- One of two shells that close round a robot's forearm, where a bundle of welding cables and hoses winds up as the forearm rolls by ±205°.
- Levels run forward from a shoulder on the fixed housing.
- The housing's nose, with the reducer flange bolted to it, is 278 mm across and 53 long. It has four M6 threads at level 12, at 45° to the shells' joint.
- The forearm tube inside is 140 mm across, with a flange 226 across at 83 to 110. The bundle is 35 thick, enters from the side between levels 70 and 165, and must be tied down near 128.
- A disc on the forearm, 236 across, turns at 408 to 411. The drum should end just past it, with a narrow gap. A 3 mm hole near the disc's rim must meet a mark on the drum when the forearm's roll stands at zero.
- Behind the disc, at 372 to 402, the bundle's clamp turns with the forearm and sweeps a circle 251 across.
- The shells must open with the forearm in place.
- Load: the bundle's drag, and knocks.
- Spatter and dust. 1,000 a year.

The shell needs little strength, but its shape has a window, lugs and a drawn-in mouth. Sand-cast aluminium, 5 mm thick, gives all of these from one pattern.

The joint lies in the axis, and each half turned over fits the other. At the front, each has one lug with a screw hole and one with an M6 thread, so two like castings close each other. The price is a second window that nothing uses. Open, it would let spatter in on the hoses, so on the half without the tie a 1 mm aluminium sheet, 130 mm square and bent to the shell, is glued over it with epoxy; it laps the edges by 13 mm. There would also be a second zero mark: the disc's hole meets it half a turn out, and a forearm zeroed there would overwind the bundle. The same epoxy fills it on that half, before paint, and the closed window tells the fitter which half is which.

Inside, 278 mm leaves 69 round the tube for a 35 bundle. But it is also the nose's own size, with no play, and a sand casting this wide strays by a millimetre or more: a half that came out small wouldn't close. So the first 55 mm are cast with 3 mm of stock inside, and bored to 278.5 with two halves clamped together. That gives 0.25 of play all round the nose, and leaves 4.75 of wall. The window is 100 mm long with rounded corners. The bundle rubs on its edges through the wall, and sharp ones would cut into it, so they are rounded by 2 mm, inside and out. Two 12 mm holes beside it take the tie. At the front the shell narrows to a 242 mouth, 3 mm clear of the turning disc all round. It passes the bundle's clamp with 5 to spare.

Apart from the bore at the nose, only the joint faces are milled; the holes are drilled in a jig, and the shell is painted.

The part in CadQuery (millimetres):

```python
"""Drum half. x runs forward along the forearm's axis, and the housing's shoulder, level 0, is at x = 232. The joint lies at y = 0."""

import math
import cadquery as cq

STOCK = 3
DRAFT = 1.5
HOME_MARK = 3  # drill spot in the front face; the disc's hole stands in line with it when the forearm's roll is at zero. It is filled on the half without the tie
CLEARANCE = {6: 6.6}
COUNTERBORE = {6: 11}
DRUM_BEAD = 517
DRUM_D, DRUM_WALL, DRUM_X, DRUM_CONE, DRUM_MOUTH = 288, 5, (232, 650), 607, 242
DRUM_WINDOW, DRUM_WINDOW_ANGLE, DRUM_TIE = ((300, 400), (-48, 48)), 42, 360
WINDOW_EDGE = 2  # the bundle rubs on the window's edges
NOSE_SEAT = (278.5, 55)  # bore for the housing's 278 nose, and how far its stock reaches
LUG_X, LUG_Z, LUG_TOP, LUG_SEAT = DRUM_X[1] - 16, DRUM_D / 2 - 1, 11, 10


def half_round(corners):
    """Revolves a profile of (x, radius) corners over the half above the joint; a third number rounds the corner."""
    profile = cq.Sketch().polygon([c[:2] for c in corners + corners[:1]])
    for x, r, rounding in [c for c in corners if len(c) == 3]:
        profile = profile.reset().vertices(cq.selectors.NearestToPointSelector((x, r, 0))).fillet(rounding)
    return cq.Workplane("XZ").placeSketch(profile.reset()).revolve(180, (0, 0, 0), (-1, 0, 0))


def drum_half_casting():
    (rear, front), outer = DRUM_X, DRUM_D / 2
    inner, mouth = outer - DRUM_WALL, DRUM_MOUTH / 2
    half = half_round([
        (rear, 0),
        (rear, outer),
        (DRUM_BEAD - 4, outer),
        (DRUM_BEAD, outer + 2, 4),
        (DRUM_BEAD + 4, outer),
        (DRUM_CONE, outer, 20),
        (front, mouth + 10, 5),
        (front, 0),
    ])

    # the lugs' draft starts at the cast joint face, STOCK below the milled one
    draw = STOCK * math.tan(math.radians(DRAFT))
    lugs = (
        cq.Sketch()
        .push([(-LUG_Z, 0), (LUG_Z, 0)])
        .rect(28 - 2 * draw, 28 - 2 * draw)
        .reset()
        .vertices()
        .fillet(7 - draw)
        .reset()
    )
    half = half.union(cq.Workplane("ZX", origin=(LUG_X, 0, 0)).placeSketch(lugs).extrude(LUG_TOP, taper=DRAFT))

    # the inside, with the nose's seat bored 2 past the stock
    seat_end = rear + NOSE_SEAT[1] + 2
    half = half.cut(half_round([
        (rear, 0),
        (rear, NOSE_SEAT[0] / 2),
        (seat_end, NOSE_SEAT[0] / 2),
        (seat_end, inner),
        (DRUM_CONE - 2, inner, 15),
        (front - DRUM_WALL - 1, mouth + 6.5, 3),
        (front - DRUM_WALL, mouth),
        (front, mouth),
        (front, 0),
    ]))

    (start, end), (low, high) = DRUM_WINDOW
    outline = cq.Sketch().rect(end - start, high - low).vertices().fillet(20).reset()
    window = (
        cq.Workplane("XZ", origin=((start + end) / 2, outer + 5, 0))
        .placeSketch(outline)
        .extrude(30, taper=DRAFT)
        .rotate((0, 0, 0), (1, 0, 0), DRUM_WINDOW_ANGLE)
    )
    return (
        half.cut(window)
        .edges()
        .filter(lambda e: e.Length() > 2 * DRUM_WALL and all(start < e.positionAt(t).x < end for t in (0, 0.5, 1)))
        .fillet(WINDOW_EDGE)  # the short edges, through the wall, stay
    )


def make_drum_half():
    half = drum_half_casting()
    drill_floor = DRUM_D / 2 - DRUM_WALL - 1

    # button screws M6x16 into the housing's nose
    for angle in (-45, 45):
        half = half.cut(
            cq.Workplane("ZX", origin=(DRUM_X[0] + 12, drill_floor, 0))
            .circle(CLEARANCE[6] / 2)
            .extrude(DRUM_WALL + 2)
            .rotate((0, 0, 0), (1, 0, 0), angle)
        )

    # for the harness's tie
    half = half.cut(
        cq.Workplane("ZX", origin=(DRUM_TIE, drill_floor, 0))
        .pushPoints([(0, -12), (0, 12)])
        .circle(12 / 2)
        .extrude(DRUM_WALL + 2)
    )

    # lug screws M6x20: clearance and spot face in one lug, thread in the other
    half = half.cut(cq.Workplane("ZX", origin=(LUG_X, 0, LUG_Z)).circle(CLEARANCE[6] / 2).extrude(LUG_TOP))
    half = half.cut(cq.Workplane("ZX", origin=(LUG_X, LUG_SEAT, LUG_Z)).circle(COUNTERBORE[6] / 2).extrude(3))
    half = half.cut(cq.Workplane("ZX", origin=(LUG_X, 0, -LUG_Z)).circle(6 / 2).extrude(LUG_TOP))

    home_mark = (
        cq.Workplane("XY", origin=(DRUM_X[1], DRUM_MOUTH / 2 + 5, 0))
        .polyline([(1, 0), (1, HOME_MARK / 2), (-3, HOME_MARK / 2), (-3 - 0.3 * HOME_MARK, 0)])
        .close()
        .revolve(360, (0, 0, 0), (1, 0, 0))
    )
    return half.cut(home_mark)


result = make_drum_half()
```
